- Keeps a pair of ball bearings down in their housing, under the turning body of a small robot.
- The housing's top face is the datum, z = 0. It is 66 mm across, and the upper bearing's outer ring (42 mm outside, 38.6 mm at its inner edge) lies level with it.
- The bearing's inner ring and a shaft collar, both 33.6 mm across, turn inside and must not be touched.
- Four 3.4 mm holes in the housing, on a 28.5 mm radius at 45° to the axes, lead to M3 threads in the deck below.
- The turning floor passes 4 mm above the housing; everything, fixings included, has to stay under it.
- Load: if someone lifts the robot by its upper body, the base hangs from this part, about 20 N.
- 600 a year. Some damp; no access for cleaning.

Four millimetres of height settle this one. A flat ring of 1.5 mm sheet under button-head M3 screws, whose heads are 1.65 mm high, takes 3.15 mm and leaves 0.85 mm under the turning floor. A 3 mm ring would put the heads into it.

The outside is 66 mm, the same as the housing. The bore is 38.6 mm: it covers the outer ring over 1.7 mm all round and stays 2.5 mm clear of the turning collar. Four 3.4 mm holes match the housing's, so the same screws clamp ring and housing to the deck. The bearing lies level with the housing, so the ring keeps it from rising but doesn't squeeze it.

Twenty newtons over four screws is nothing for 304 steel. I choose it because it can go in laser-cut and tumbled, with no coating to wear off under a clamped face.

The model, in CadQuery:

```python
"""Bearing retainer."""

import math
import cadquery as cq


def polar(radius, angle, about=(0, 0)):
    return about[0] + radius * math.cos(math.radians(angle)), about[1] + radius * math.sin(math.radians(angle))


SHEET = 1.5
M3_CLEAR = 3.4
BIG_OUTER = 38.6
HOUSING_D = 66
HOUSING_SCREWS = [polar(28.5, a) for a in (45, 135, 225, 315)]

retainer = (
    cq.Workplane("XY")
    .circle(HOUSING_D / 2)
    .circle(BIG_OUTER / 2)
    .pushPoints(HOUSING_SCREWS)
    .circle(M3_CLEAR / 2)
    .extrude(SHEET)
)

result = retainer
```
